Design the gear that drives a servo's output wheel. It turns at about 157 rpm on a 1.5 mm steel pin and rests on the gear below at z 0. The output wheel is acetal, 32 teeth, module 0.5, 25°, on an axis 11 mm to one side at z 0.05 to 4.35, driven at 12:32. Opposite, 9 mm away, a 9-tooth acetal pinion (module 0.45, 25°, shifted out 0.35) at z 4.35 to 7.6 drives it at 9:31; below z 4.35 that gear swells to 4.6 mm radius. The pin's upper socket, 1.55 mm in radius, comes down to z 6.9. This gear is dropped in last, into both meshes at once. A jam puts 0.16 N·m through it, at up to 60 °C and down to -20 °C. We need 200,000 a year.

Its small pinion sees the largest tooth force in the train: 0.16 N·m / 3 mm = 53 N. Both mates are acetal, so this one is moulded in PA6-GF30, which is stronger and unlike them. That lets its teeth be thinned, by 0.06 mm at the output mesh, and leaves room for thicker acetal teeth opposite.

The 12-tooth pinion points down and is 4.8 mm long. The 31-tooth wheel above it is 2.7 mm wide and clears the swollen part of its driver. A recess 1 mm deep in the wheel's top face makes room for the pin socket, which dips below the rim, and a low hub in the recess takes the thrust.

The lower tooth ends are chamfered so that the gear finds the output mesh when dropped in. The bore is 1.54 mm and runs 6.75 mm to the hub's face, which keeps the gear upright under two offset tooth forces.

CAD program (build123d, mm):

```python
"""Third gear."""

import math
from collections import namedtuple
from build123d import *

LEAD_IN = 0.3
EDGE_R = 0.5
Mesh = namedtuple("Mesh", "module pressure_angle pinion wheel shift width pinion_thinning wheel_thinning")
MESH_3 = Mesh(0.45, 25, 9, 31, 0.35, 2.7, -0.08, 0.17)
MESH_4 = Mesh(0.5, 25, 12, 32, 0.05, 4.3, 0.12, -0.04)
GEAR_3_H = 7.5
GEAR_3_HUB_H = 0.25
GEAR_3_END_R = 3
GEAR_3_RECESS = (1.6, 5.2, 1)
PIN_D = 1.5
GEAR_BORE_D = PIN_D + 0.04
PIN_LEAD_IN = 0.2
ON_BASE = (Align.CENTER, Align.CENTER, Align.MIN)


def level(z):
    return Plane.XY.offset(z)


def polar(radius, angle):
    return radius * math.cos(angle), radius * math.sin(angle)


def tooth_outline(module, pressure_angle, teeth, shift, thinning, z, turn):
    """Involute spur teeth with round roots at height z; the first tooth is turned by `turn` pitches from +x."""
    alpha, pitch = math.radians(pressure_angle), 2 * math.pi / teeth
    base = module * teeth / 2 * math.cos(alpha)
    tip, root = module * (teeth / 2 + 1 + shift), module * (teeth / 2 - 1.25 + shift)
    start = max(base, root + 0.3 * module)
    radii = (start, (start + tip) / 2, tip)

    def half_angle(radius):
        angle = math.acos(base / radius)
        return (math.pi / 2 + 2 * shift * math.tan(alpha) - thinning) / teeth + math.tan(alpha) - alpha - math.tan(angle) + angle

    rising, falling = [polar(r, -half_angle(r)) for r in radii], [polar(r, half_angle(r)) for r in reversed(radii)]
    with BuildLine() as tooth:
        ThreePointArc(*rising)
        ThreePointArc(rising[-1], (tip, 0), falling[0])
        ThreePointArc(*falling)
        ThreePointArc(falling[-1], polar(root, pitch / 2), polar(start, pitch - half_angle(start)))
    with BuildSketch(level(z)) as outline:
        add(Face(Wire([edge.rotate(Axis.Z, (k + turn) * 360 / teeth) for k in range(teeth) for edge in tooth.edges()])))
    return outline.sketch


def wheel_outline(mesh, z):
    return tooth_outline(mesh.module, mesh.pressure_angle, mesh.wheel, -mesh.shift, mesh.wheel_thinning, z, 0)


def pinion_outline(mesh, z, toward=180):
    """With a gap toward its wheel."""
    return tooth_outline(mesh.module, mesh.pressure_angle, mesh.pinion, mesh.shift, mesh.pinion_thinning, z, (toward * mesh.pinion / 360 + 0.5) % 1)


def pin_bore(diameter, depth):
    """A plain bore for a gear pin, upward from its lead-in at z = 0."""
    with BuildPart() as bore:
        Cylinder(diameter / 2, depth, align=ON_BASE)
        Cone(diameter / 2 + PIN_LEAD_IN, diameter / 2, PIN_LEAD_IN, align=ON_BASE)
    return bore.part


width, (hub_r, rim_r, depth) = MESH_3.width, GEAR_3_RECESS
with BuildPart() as gear:
    extrude(pinion_outline(MESH_4, 0), amount=GEAR_3_H - width)
    # this gear goes in last, so the ends of its teeth are chamfered to find the mesh
    with BuildSketch(Plane.XZ):
        Polygon((GEAR_3_END_R, 0), (GEAR_3_END_R + 1, 0), (GEAR_3_END_R + 1, 2 * LEAD_IN), align=None)
    revolve(axis=Axis.Z, mode=Mode.SUBTRACT)
    extrude(wheel_outline(MESH_3, GEAR_3_H - width), amount=width)
    with BuildPart(mode=Mode.SUBTRACT) as recess:
        with Locations((0, 0, GEAR_3_H - depth)):
            Cylinder(rim_r, depth, align=ON_BASE)
        fillet(recess.edges().group_by(Axis.Z)[0], EDGE_R)
    with Locations((0, 0, GEAR_3_H - depth)):
        Cone(hub_r + GEAR_3_HUB_H, hub_r, GEAR_3_HUB_H, align=ON_BASE)
    add(pin_bore(GEAR_BORE_D, GEAR_3_H), mode=Mode.SUBTRACT)

result = gear.part
```
